Carries one motor of a folding drone and stands on the ground as a front leg. Datum: pivot axis, underside z=0, motor toward +x, folds toward -y; mm.
- Pivot post: 6.6 mm at z=-0.2, narrowing 0.5° a side; collar above at z=8.8. Wave washer 9.4 across, 0.6 high, on the floor at z=-0.2.
- Body: gate 9.26 mm wide at z=-1.2, narrowing 1° a side to its top at z=9.1; swing 107°. Above the gate, the body's outer face crosses the folded arm's midline at x=9.7, 37° off square, farther out on the folding side. Sprung tongue, face 5.75 from the axis, with a groove 0.45 deep for a tooth, 220° round from the open arm in the folding sense; click open and folded.
- Motor at x=68, seat z=5: 12 mm base, three M1.6 on a 9 mm circle, 17.8 mm bell from z=8.3.
- Three 1 mm leads, plug 7.7 x 4.0 already fitted.
- Cover beneath, 1 mm thick, with pads up to z=2.2 for 1.4 mm tapping screws at x=21 and 50.
- Ground at z=-37.7; rubber foot, socket 1.9 x 5.9, 11.3 from the motor's axis.
- Lift 0.7 N; 1 m falls.
- 100,000 a year.

The leads come with their plug on, so they can't be threaded through a tube. I make the arm a channel open below, 9.2 mm wide with 1.4 mm walls, and cut an 8.3 mm wide window in the motor's seat for the plug. ABS, moulded, with the parting on the underside.

Height gives stiffness, but the gate allows only 9.1 mm. The root is 8.8 mm high; outside the body the back rises to 11.3 mm, then falls to the 8 mm motor cup. The rise is skewed, to clear the body when folded.

The hub turns on the post with 0.2 mm of play, and its underside is recessed for the washer. Two teeth on its rim, 107° apart, give the clicks. A gap beside the hub lets the leads out.

The leg grows from the cup's rim, 32° away from the folding side. It tapers toward the foot and is cored from its inner side, so it draws without a slide.

The part in CadQuery (millimetres):

```python
"""Front right arm."""

import math
import cadquery as cq

DRAFT = 1
FIT = 0.2  # running play between mouldings
FLOOR, FOLD, ROOT, BACK, STEP, KNEE, TOP = 37.5, 107, 8.8, 11.3, 11.2, 52.5, 50
ARM_L, ARM_W, ARM_R = 68, 9.2, 1.3
ARM_WALL, SEAT_T = 1.4, 1.2
STEP_SKEW, STEP_SLOPE = 39, 48  # where an arm's back rises, clear of the shoulder when folded
CUP_D, CUP_H, SEAT_Z = 20, 8, 5
CUP_BORE = CUP_D - 2.3
PIVOT_D, HUB_D, CAM_D, CAM_H = 6.6, 9.4, 11.2, 2.5  # each hub turns on a post that a screw ties to the upper shell
HUB_DROP = 3.5
WASHER_D = 9.4
WASHER_H = 0.6
DETENT_AT, DETENT_DEPTH, DETENT_H, DETENT_FLANK = 220, 0.6, 2.2, 52  # degrees from the open arm
TONGUE_R = CAM_D / 2 + 0.15
CHANNEL_X, ROOT_WEB_X, LANE_Y = 7, 17.5, 1.3  # the leads pass the arm's root web on the side to which it folds
LEAD_GAP_R, LEAD_GAP_H, LEAD_GAP = 6.4, 4.8, (17, 79)  # and leave round the hub, by a gap that is open below
PLUG_WINDOW_X, PLUG_WINDOW_W = 4.1, 8.3  # in the motor's seat, for its plug
COVER_SCREWS = [(21, 0), (50, 0)]
COVER_T, COVER_SEAT = 1, 2.2
LEG_AT, LEG_W, LEG_IN, LEG_OUT = -32, 9.6, 9, 14.8
FOOT_W, FOOT_T, FOOT_H, FOOT_R = 8, 4, 3.5, 11.3
FOOT_WALL = 0.9
MOUNT_R = 4.5
SMALL_BOSS_D = 3.2
SMALL_PILOT_D = 1.1


def tan(degrees):
    return math.tan(math.radians(degrees))


def polar(r, degrees, about=(0, 0)):
    return about[0] + r * math.cos(math.radians(degrees)), about[1] + r * math.sin(math.radians(degrees))


def turned(corners, angle=360):
    """A half section (r, z), revolved about the upright axis."""
    return cq.Workplane("XZ").polyline(corners).close().revolve(angle, (0, 0, 0), (0, 1, 0))


def boss(places, d, z0, z1, draft=0.5):
    """Round bosses or holes, d across at z0, that widen toward z1."""
    wide = d / 2 + abs(z1 - z0) * tan(draft)
    post = turned([(0, z0), (d / 2, z0), (wide, z1), (0, z1)]).val()
    return cq.Workplane("XY").newObject([post.moved(cq.Location((x, y, 0))) for x, y in places])


def prism(corners, z0, z1, draft=0.5):
    """A polygon at z0 that narrows toward z1."""
    return cq.Workplane("XY", origin=(0, 0, z0)).polyline(corners).close().extrude(z1 - z0, taper=draft)


def rounded(w, l, r, x, z=0):
    """A level rectangle with rounded corners, centred on (x, 0, z)."""
    return cq.Sketch().rect(w, l).vertices().fillet(r).moved(cq.Location((x, 0, z)))


def beyond(origin, normal):
    """All that lies past a plane."""
    return cq.Workplane(cq.Plane(origin, normal=normal)).rect(200, 200).extrude(100)


def detent_tooth():
    """Out from the pivot and aside: a tooth on the arm's cam."""
    tip, high = TONGUE_R + DETENT_DEPTH, DETENT_DEPTH + 0.5
    return [(tip, -0.15), (tip, 0.15), (tip - high, 0.15 + high / tan(DETENT_FLANK)), (tip - high, -0.15 - high / tan(DETENT_FLANK))]


def pivot_r(height):
    """A pivot post's radius, so high over its floor."""
    return PIVOT_D / 2 - height * tan(0.5)


def beam(start, end, height, inset=0):
    """A length of the arm's drafted, round-backed section, or of the channel in it."""
    low, high = -1 if inset else 0, height - inset
    half = lambda z: ARM_W / 2 - inset - (z + 1.2) * tan(DRAFT)
    return (
        cq.Workplane("YZ", origin=(start, 0, 0))
        .polyline([(-half(low), low), (half(low), low), (half(high), high), (-half(high), high)])
        .close()
        .extrude(end - start)
        .edges("|X")
        .edges(">Z")
        .fillet(max(ARM_R - inset, 0.4))
    )


def raised_back(inset=0):
    """An arm's higher middle, between a skewed step and the knee."""
    step = cq.Vector(*polar(math.sin(math.radians(STEP_SLOPE)), 180 - STEP_SKEW), math.cos(math.radians(STEP_SLOPE)))
    knee = cq.Vector(BACK - CUP_H, 0, ARM_L - CUP_D / 2 - KNEE).normalized()
    return (
        beam(6.5, ARM_L - CUP_D / 2 + (1.4 if not inset else -0.2), BACK, inset)
        .cut(beyond(cq.Vector(STEP, 0, ROOT) - step * inset, step))
        .cut(beyond(cq.Vector(KNEE, 0, BACK) - knee * inset, knee))
    )


def lead_gap():
    """The gap round the hub by which the motor's leads leave the arm."""
    inner, top = HUB_D / 2 - 0.2, LEAD_GAP_H
    section = [(inner, -0.5), (LEAD_GAP_R, -0.5), (LEAD_GAP_R - 0.07, top), (inner + 0.07, top)]
    return turned(section, LEAD_GAP[1] - LEAD_GAP[0]).rotate((0, 0, 0), (0, 0, 1), LEAD_GAP[0])


def leg():
    """The front leg about the motor's axis, standing out along +x."""
    ground = -(FLOOR + FIT)
    strut = (
        cq.Workplane("XY")
        .placeSketch(
            rounded(FOOT_T, FOOT_W, 1.2, FOOT_R, ground + FOOT_H),
            rounded(LEG_OUT - LEG_IN, LEG_W, 1.2, (LEG_IN + LEG_OUT) / 2),
        )
        .loft()
    )
    # the tang that a foot is pushed onto
    tang = (
        cq.Workplane("XY")
        .placeSketch(rounded(FOOT_T - 2 * FOOT_WALL, FOOT_W - 2 * FOOT_WALL, 0.4, FOOT_R, ground + 1))
        .extrude(FOOT_H - 0.5)
    )
    head = (
        cq.Workplane("XY")
        .placeSketch(rounded(10, LEG_W, 1.2, LEG_OUT - 5))
        .extrude(CUP_H - 0.6, taper=DRAFT)
        .cut(beyond((LEG_OUT, 0, 4.2), (3.2, 0, 3.6)))
    )
    # cored from the inner side
    depth = SEAT_Z - SEAT_T - 0.3 - ground
    more = 2 * depth * tan(0.5)
    core = cq.Workplane("XY", origin=(8.3, 0, ground)).rect(5 + more, 3 + more).extrude(depth, taper=0.5)
    return strut.union(tang).union(head).cut(core)


def arm():
    """An arm along +x from its pivot, underside on z = 0, that folds toward +y."""
    tip, high, recess = [(ARM_L, 0)], TOP - HUB_DROP - FLOOR - FIT, WASHER_H - FIT
    bore = lambda z: pivot_r(z + FIT) + FIT / 2
    part = (
        beam(0, KNEE, ROOT)
        .union(beam(6, ARM_L - CUP_D / 2 + 2, CUP_H))
        .union(raised_back())
        .union(boss(tip, CUP_D - 2 * CUP_H * tan(DRAFT), CUP_H, 0, DRAFT))
        .union(leg().rotate((0, 0, 0), (0, 0, 1), LEG_AT).translate((ARM_L, 0, 0)))
    )

    # the detent's teeth, with a lead-in for its tongue
    lead_in = turned([(CAM_D / 2 - 0.2, DETENT_H + 0.2), (CAM_D / 2 + 1.2, DETENT_H - 1), (CAM_D / 2 + 1.2, DETENT_H + 0.2)])
    for at in (DETENT_AT, DETENT_AT - FOLD):
        tooth = prism([polar(v, at + 90, polar(u, at)) for u, v in detent_tooth()], 0, DETENT_H, draft=0)
        part = part.union(tooth.cut(lead_in))

    # hub with the detent's cam, and its bore with the washer's seat
    part = part.union(
        turned([(0, 0), (CAM_D / 2, 0), (CAM_D / 2, CAM_H - 0.6), (HUB_D / 2 - CAM_H * tan(DRAFT), CAM_H), (HUB_D / 2 - high * tan(DRAFT), high), (0, high)])
    ).cut(
        turned([(0, 0), (WASHER_D / 2 + 0.1, 0), (WASHER_D / 2 + 0.1, recess), (bore(0) + 0.3, recess), (bore(recess + 0.3), recess + 0.3), (bore(high + 1), high + 1), (0, high + 1)])
    )

    # wire channel
    channel = (
        beam(HUB_D / 2 - 0.3, ARM_L - CUP_D / 2 - 0.2, CUP_H, ARM_WALL)
        .union(raised_back(ARM_WALL))
        .cut(prism([(0, -ARM_W), (CHANNEL_X, -ARM_W), (CHANNEL_X, LANE_Y), (0, LANE_Y)], BACK, -2))
        .cut(prism([(CHANNEL_X - 1, LANE_Y - 2.5), (ROOT_WEB_X, LANE_Y - 1.3), (ROOT_WEB_X, LANE_Y - 0.1), (CHANNEL_X - 1, LANE_Y - 0.1)], BACK, COVER_T + 0.1))
    )
    part = (
        part.cut(channel)
        .cut(lead_gap())
        .cut(beam(ARM_L - CUP_D / 2 - 1, ARM_L - 5, SEAT_Z - SEAT_T + ARM_WALL, ARM_WALL))
        .union(boss(COVER_SCREWS, SMALL_BOSS_D - 0.2, COVER_SEAT, BACK - ARM_WALL + 0.2))
        .cut(boss(COVER_SCREWS, SMALL_PILOT_D, COVER_SEAT + 4.2, 0, 0))
    )

    # motor seat
    plug_window = boss(tip, CUP_BORE - 0.3, 2, CUP_H - 1, 0).intersect(
        cq.Workplane("XY").box(ARM_L - PLUG_WINDOW_X, PLUG_WINDOW_W, CUP_H, centered=(False, True, False))
    )
    return (
        part.cut(boss(tip, CUP_BORE - 0.1, SEAT_Z, CUP_H + 3, DRAFT))
        .cut(boss(tip, CUP_BORE, SEAT_Z - SEAT_T, -0.01, DRAFT))
        .cut(boss(tip, 4.4, 2, CUP_H, 0))
        .cut(boss([polar(MOUNT_R, a, tip[0]) for a in (0, 120, 240)], 1.8, 2, CUP_H, 0))
        .cut(plug_window)
    )


result = arm().mirror("XZ")
```
